- Collects the earth wires of a ten-way switchboard.
- Twelve wires: one for each way, one for the frame and one for a second cord that shares a way. The largest is 16 mm².
- Each ends in an M5 ring lug, 10 mm wide and 1 mm thick, with its wire leaving upward.
- Datum: centre of the bar's place on the board's steel web.
- M5 threads in the web, 182 mm either side, hold it.
- The web is 432 mm wide in the clear. A wire window starts 20.5 mm above the datum, and the web ends 15 mm below it.
- Each wire must come off without loosening another.
- Indoors, 208 V equipment; contacts must not corrode.
- Two to a product, 600 a year.

Every wire gets a thread of its own, so one can be taken off alone. That makes twelve tapped M5 holes in a row. At a pitch of 28 mm there are 18 mm between lugs, and the row fills the length between the two fixing screws.

Copper, 15 × 5 mm and 384 mm long, leaves (15 − 5) × 5 = 50 mm² at a threaded hole, three times the largest wire. The 5 mm thickness gives six turns of thread, enough to clamp a lug without nuts behind the bar.

The two outer holes are 6.6 mm: the fixing screws stand 364 mm apart, and the play takes up the error between bar and web.

It is laser-cut, tapped and tinned, so that the lugs keep a clean contact. A plain flat bar needs no folding and fits between the wire window and the web's edge.

The model, in CadQuery:

```python
"""Earth bar."""

import cadquery as cq

M5_WIDE = 6.6
EARTH_BAR_T = 5
EARTH_BAR_HOLES = [28 * (k - 6.5) for k in range(14)]  # the two outer ones hold the bar
SIDES = (-1, 1)

result = (
    cq.Workplane("XZ")
    .rect(2 * EARTH_BAR_HOLES[-1] + 20, 15)
    .extrude(EARTH_BAR_T)
    .edges("|Y")
    .fillet(2)
    .faces("<Y")
    .workplane(origin=(0, 0, 0))
    .pushPoints([(x, 0) for x in EARTH_BAR_HOLES[1:-1]])
    .hole(5)
    .pushPoints([(s * EARTH_BAR_HOLES[0], 0) for s in SIDES])
    .hole(M5_WIDE)
)
```
